Behind a floor robot's front bumper sit infrared parts that must see out: a sensor board at the nose and a wall sensor 73° to the right, its eyes 64 mm above the floor. The bumper is opaque and needs an infrared-clear front.
- Datum: the robot's upright axis and the floor. The bumper is a PC-ABS shell, radius 162 to 165 mm at its foot, 22.2 mm above the floor; 0.6° of draft on both faces thins it upward.
- Its opening runs 86° to each side of the nose, from 46 mm up to the bumper's top at 68 mm, and is open above.
- The fixed shell starts at 68.6 mm, and the bumper slides under it.
- Keep outside radius 160 mm, because the bumper moves back 4 mm toward the sensors.
- It takes knocks at 0.3 m/s from a 3.2 kg robot, about 0.14 J.
- The joint must be permanent and show no fasteners.
- Yearly need: 100,000.

Polycarbonate passes infrared and takes knocks, so I mould the window as one band that covers the whole opening. It reaches 89° to each side and from 43 to 68 mm, so it laps the bumper by 3 mm at the foot and 3° at the ends and hides the joint.

Over the opening it is 3.2 mm thick at the foot, from about radius 163.2 to 166.5 mm, and the draft on both faces thins it to 2.8 mm at the top. Along the lap a rebate leaves about 1.7 mm outside the bumper. A flat wall meets the band at its foot, where it stands out farthest, and so presses it onto the bumper. A knock higher up, as from the edge of a shelf, tips the band inward over a step only 1.5 mm wide and pulls on the weld. Whether the weld bears that is open: strike welded samples with 0.14 J at the top edge of the nose before the window is released.

The step of the rebate stands on the opening's lower edge. There it carries a ridge 0.75 mm wide and 0.35 mm high, which melts in an ultrasonic weld; a shallow trap beside it takes the flash. The half ring is drawn upward with 0.6° of draft and needs no slides. Its ends lean 3.5°, where the mould's halves shut on each other. The gate is at the foot of the nose.

CAD program (build123d, mm):

```python
"""Bumper window. Infrared-clear band."""

from math import acos, cos, radians, sin, tan
from build123d import *

CUT = Mode.SUBTRACT
KEEP = Mode.INTERSECT


def bearing_at(radius, angle):
    """The point at that radius, so many degrees from the nose toward the left."""
    return radius * sin(radians(angle)), -radius * cos(radians(angle))


DRAFT, TALL = 1.0, 0.6  # degrees on short and on tall faces
SHUT_OFF = 3.5  # degrees where the mould's halves shut on each other
RIDGE_W, RIDGE_H, RIDGE_FLANK, TRAP_W, TRAP_DEPTH = 0.75, 0.35, 30, 1.2, 0.2  # energy director of an ultrasonic weld, and its flash trap
TOP = 76
BUMPER_R = (162, 165)
BUMPER_Z = (22.2, 68)
WINDOW_A, WINDOW_R, WINDOW_Z, WINDOW_LAP = 89, 166.5, 43, 3


def faces_of(sketches):
    return [f for s in sketches for f in faces_of(s)] if isinstance(sketches, (list, tuple)) else list(sketches.faces())


def outline(*corners):
    """A polygon; a corner (x, y, r) is rounded."""
    points, ends, edges = [Vector(*c[:2]) for c in corners], [], []
    for k, (corner, here) in enumerate(zip(corners, points)):
        if len(corner) > 2 and corner[2]:
            back, on = (points[k - 1] - here).normalized(), (points[(k + 1) % len(points)] - here).normalized()
            half = acos(back.dot(on)) / 2
            ends.append((here + back * (corner[2] / tan(half)), here + on * (corner[2] / tan(half))))
            edges.append(Edge.make_three_point_arc(ends[-1][0], here + (back + on).normalized() * (corner[2] / sin(half) - corner[2]), ends[-1][1]))
        else:
            ends.append((here, here))
    return closed(edges + [Edge.make_line(a[1], b[0]) for a, b in zip(ends, ends[1:] + ends[:1]) if (a[1] - b[0]).length > 1e-6])


def closed(edges):
    face = Face(Wire(edges))
    return face if face.normal_at().Z > 0 else -face


def sector(r0, r1, a0, a1):
    """Part of a ring between two bearings from the nose."""
    arcs = [Edge.make_three_point_arc(*[bearing_at(r, a) for a in (a0, (a0 + a1) / 2, a1)]) for r in (r0, r1)]
    return closed(arcs + [Edge.make_line(bearing_at(r0, a), bearing_at(r1, a)) for a in (a0, a1)])


def prism(sketches, z0, z1, taper=DRAFT, on=Plane.XY, true_at=None):
    """Extrusions from z0 to z1 that narrow toward z1 by the taper (widen, if it is negative); they have the sketch's size at z0, or at true_at."""
    way, solids = Vector(0, 0, 1 if z1 > z0 else -1), []
    for face in faces_of(sketches):
        with BuildPart() as feature:
            extrude(face.moved(Pos(0, 0, z0)), abs(z1 - z0), dir=way)
            if taper:
                flanks = [f for f in feature.faces() if abs(f.normal_at().Z) < 0.5]
                draft(flanks, Plane((0, 0, z0 if true_at is None else true_at), z_dir=way), taper)
        solids.append(feature.part.solid().moved(Location(on)))
    return solids


def pad(*args, **words):
    add(prism(*args, **words))


def pocket(*args, **words):
    add(prism(*args, **words), mode=CUT)


def lathe(profile, a0=None, a1=None, at=(0, 0)):
    """A profile in radius and height, revolved all round or between two bearings from the nose."""
    with BuildPart() as feature:
        revolve((outline(*profile) if isinstance(profile, list) else profile).moved(Location(Plane.XZ)), Axis.Z, 360 if a0 is None else a1 - a0)
    return feature.part.solid().rotate(Axis.Z, 0 if a0 is None else a0 - 90).moved(Pos(*at, 0))


def less(solids, *cutters):
    with BuildPart() as feature:
        add(solids)
        for cutter in cutters:
            add(cutter, mode=CUT)
    return feature.part


def energy_director(way, *seams):
    """The ridge by which a piece is welded on, upward (1) or downward (-1). It is drawn as moulded, into its mate, and melts into the trap that it stands in.
    Each seam: its band as a function of the half width, its height and its plane."""
    for band, z, plane in seams:
        pocket(band(TRAP_W / 2), z, z - way * TRAP_DEPTH, 0, plane)
    for band, z, plane in seams:
        pad(band(RIDGE_W / 2), z - way * TRAP_DEPTH, z + way * RIDGE_H, RIDGE_FLANK, plane)


def bumper_r(z):
    return BUMPER_R[1] - (z - BUMPER_Z[0]) * tan(radians(TALL))


def window_lap():
    """The rebate along the window's foot and ends that lies on the bumper."""
    low, high = WINDOW_Z - 1, BUMPER_Z[1] + 1
    return less(lathe([(150, low), (bumper_r(low), low), (bumper_r(high), high), (152, high)], -95, 95), prism(sector(140, 175, 3.1 - WINDOW_A, WINDOW_A - 3.1), WINDOW_Z + WINDOW_LAP, TOP, -SHUT_OFF))


def window_ends():
    """All that lies between the window's two ends, which lean"""
    return prism(sector(140, 175, -WINDOW_A, WINDOW_A), WINDOW_Z - 1, TOP, SHUT_OFF, true_at=WINDOW_Z)


with BuildPart() as window:
    pad(sector(WINDOW_R - 3.3, WINDOW_R, -WINDOW_A, WINDOW_A), WINDOW_Z, BUMPER_Z[1], TALL)
    add(window_ends(), mode=KEEP)
    add(window_lap(), mode=CUT)
    seam = WINDOW_R - 2.7
    energy_director(-1, (lambda w: sector(seam - w, seam + w, 4 - WINDOW_A, WINDOW_A - 4), WINDOW_Z + WINDOW_LAP, Plane.XY))

result = window.part
```
